Please design the shell that covers the underside of a prosthetic forearm, from just behind the turning wrist to near the elbow. It takes knocks and rests on tables. Each wearer's differs, and we make 100 a year.

Positions are behind the wrist face / below the wrist axis / toward the outer side, in mm. The socket above it reaches 24 below the axis at 92 behind, with sides 24 inward and 24 outward. At 160 behind these are 35.5, 24.5 and 40.5; at 246 behind, 46, 29 and 58. Ahead of 79 lies the wrist housing, 50 in diameter.

The socket offers two screw bosses for 2.9 mm tapping screws, with end faces at 115/29/2.5 and 212/44/12.5. A power switch with a 32 × 17 plate sits at 178/39.2/10, tilted 8.5° along the arm, and must stay within reach. The plate's back lies there, and the switch's lever reaches 4 mm out from it. Keep within 10 mm of the socket, between 65 and 270 behind the wrist.

Every shell follows a different forearm, so a mould would serve once. I sinter it in PA12 and paint it.

The skin is a loft that follows the socket's underside at a small distance, with a 2.2 mm wall. Its edge is trimmed in a long curve that leaves the upper half of the socket open.

At the two screws the wall grows inward into 9 mm bosses, which land on the socket's own. Each has a 3.2 mm hole and a 6.2 mm pocket for the head, with 1.6 mm left under it. The screws therefore clamp boss on boss and do not bend the shell. At the rear screw the skin lies 4.9 mm below the boss's face, so the pocket is 3.3 mm deep and the 2.4 mm pan head lies 0.9 mm inside. With the skin 2.5 mm higher, the head would stand 1.6 mm out, where the arm rests on tables.

The switch shows through a 36 × 20 mm opening, tilted like the switch. That leaves 2 mm at each end of its plate and 1.5 mm at each side. The lever lies 1.6 mm inside the skin, where a finger still reaches it. With the skin 2.5 mm higher, it would stand 0.9 mm out, and a table could push it and cut the arm's power.

Lever and rear screw thus set the height of the underside. From 160 behind the wrist to the shell's rear end it lies 6 to 7 mm below the socket's, which keeps within the 10 mm allowed.

Grooves 1.8 mm wide and 0.5 mm deep run across the outside every 6 mm. They leave 1.7 mm of wall.

The part in CadQuery (millimetres):

```python
"""Under shell."""

import math
import cadquery as cq

UNDER_ROWS = [(-68, -28.5, 28.5, -28.5, 28.5, 2), (-92, -32, 28, -28, 29, 2), (-110, -34, 28, -27.5, 32, 2), (-134, -37, 31, -27, 38, 2.1), (-160, -42.5, 35, -27.5, 44, 2.2), (-185, -45.5, 38, -28.5, 49.5, 2.2),
              (-205, -48, 41, -30, 54, 2.2), (-222, -50, 51, -31, 57.5, 2.3), (-246, -52, 61, -32, 61, 2.4), (-275, -52.5, 69, -33, 62.5, 2.5)]  # from -160 on, the switch's lever and the rear screw's head lie inside the skin
UNDER_TRIM, UNDER_WALL = [(-70, -60), (-70, -22, 4), (-86, -1, 5), (-128, -6, 60), (-184, -20, 60), (-242, -24, 14), (-259, -38, 8), (-250, -60)], 2.2
UNDER_RIBS, UNDER_GROOVE = [-80 - 6 * k for k in range(28)], (1.8, 0.5)  # width and depth of the valleys
UNDER_SCREWS = [(-115, -29, 2.5), (-212, -44, 12.5)]
SWITCH_AT, SWITCH_SLOPE, SWITCH_SIZE = (-178, -39.2, 10), 8.5, (28, 13, 11)
Y = cq.Vector(0, 1, 0)


def polar(radius, angle):
    return radius * math.cos(math.radians(angle)), radius * math.sin(math.radians(angle))


def rod(start, along, d, length):
    return cq.Workplane(obj=cq.Solid.makeCylinder(d / 2, length, cq.Vector(start), along))


def plan_prism(corners, z0, z1):
    """A prism on corners (u, v) or (u, v, radius)."""
    spots, ends = [cq.Vector(c[0], c[1]) for c in corners], []
    for k, corner in enumerate(corners):
        here = spots[k]
        if len(corner) < 3:
            ends.append((here, None, here))
            continue
        back, on = (spots[k - 1] - here).normalized(), (spots[(k + 1) % len(spots)] - here).normalized()
        half = math.acos(back.dot(on)) / 2
        reach = corner[2] / math.tan(half)
        ends.append((here + back * reach, here + (back + on).normalized() * (corner[2] * (1 / math.sin(half) - 1)), here + on * reach))
    path = cq.Workplane("XY", origin=(0, 0, z0)).moveTo(ends[-1][2].x, ends[-1][2].y)
    for first, middle, last in ends:
        path = path.lineTo(first.x, first.y)
        if middle is not None:
            path = path.threePointArc((middle.x, middle.y), (last.x, last.y))
    return path.close().extrude(z1 - z0)


def closed_spline(points):
    return cq.Wire.assembleEdges([cq.Edge.makeSpline(points, periodic=True, parameters=list(range(len(points) + 1)))])


def hoop(x, spots):
    return closed_spline([cq.Vector(x, y, z) for y, z in spots])


def oval_spots(y0, y1, z0, z1, fullness, widest=None):
    """A superellipse across X, at its highest where y = widest."""
    middle = (y0 + y1) / 2 if widest is None else widest
    spots = []
    for k in range(20):
        c, s = polar(1, 18 * k + 9)
        r = (abs(c) ** fullness + abs(s) ** fullness) ** (-1 / fullness)
        spots.append((middle + r * c * (y1 - middle if c > 0 else middle - y0), (z0 + z1) / 2 + r * s * (z1 - z0) / 2))
    return spots


def oval(x, *sizes):
    return hoop(x, oval_spots(*sizes))


def evenly(rows, count):
    """Rows at even steps, on curves that pass through the given rows and never overshoot them."""
    rates = [[(v - u) / (b[0] - a[0]) for u, v in zip(a, b)] for a, b in zip(rows, rows[1:])]
    slopes = [rates[0], *([2 * p * q / (p + q) if p * q > 0 else 0 for p, q in zip(a, b)] for a, b in zip(rates, rates[1:])), rates[-1]]
    spread = []
    for i in range(count):
        x = rows[0][0] + (rows[-1][0] - rows[0][0]) * i / (count - 1)
        k = max(k for k in range(len(rates)) if (x - rows[k][0]) / (rows[-1][0] - rows[0][0]) >= 0)
        step = rows[k + 1][0] - rows[k][0]
        t = (x - rows[k][0]) / step
        spread.append([(1 - t) ** 2 * ((1 + 2 * t) * a + t * step * p) + t * t * ((3 - 2 * t) * b + (t - 1) * step * q) for a, b, p, q in zip(rows[k], rows[k + 1], slopes[k], slopes[k + 1])])
    return spread


def socket_skin(rows, inset=0):
    hoops = [oval(x, y0 + inset, y1 - inset, z0 + inset, z1 - inset, n, max(0, min((y0 + y1) / 2, y0 + 26))) for x, y0, y1, z0, z1, n in evenly(rows, 22)]
    return cq.Workplane(obj=cq.Solid.makeLoft(hoops))


SWITCH = cq.Plane(origin=SWITCH_AT, xDir=(*polar(1, SWITCH_SLOPE), 0), normal=(*polar(1, SWITCH_SLOPE - 90), 0))

length, width, _ = SWITCH_SIZE
valleys = (
    cq.Workplane("XY")
    .pushPoints([(x, 0) for x in UNDER_RIBS])
    .box(UNDER_GROOVE[0], 160, 160)
    .cut(socket_skin(UNDER_ROWS, UNDER_GROOVE[1]))
)

inside = socket_skin(UNDER_ROWS, UNDER_WALL)
for at in UNDER_SCREWS:
    inside = inside.cut(rod(at, -Y, 9, 8))

shell = socket_skin(UNDER_ROWS).intersect(plan_prism(UNDER_TRIM, -50, 80)).cut(valleys).cut(inside)
for x, y, z in UNDER_SCREWS:
    shell = shell.cut(rod((x, y + 2, z), -Y, 3.2, 12)).cut(rod((x, y - 1.6, z), -Y, 6.2, 10)).cut(rod((x, y, z), Y, 8, 3))

switch_opening = (
    cq.Workplane(SWITCH)
    .workplane(offset=-3)
    .placeSketch(cq.Sketch().rect(length + 8, width + 7).vertices().fillet(1.5))
    .extrude(12)
)
result = shell.cut(switch_opening)
```
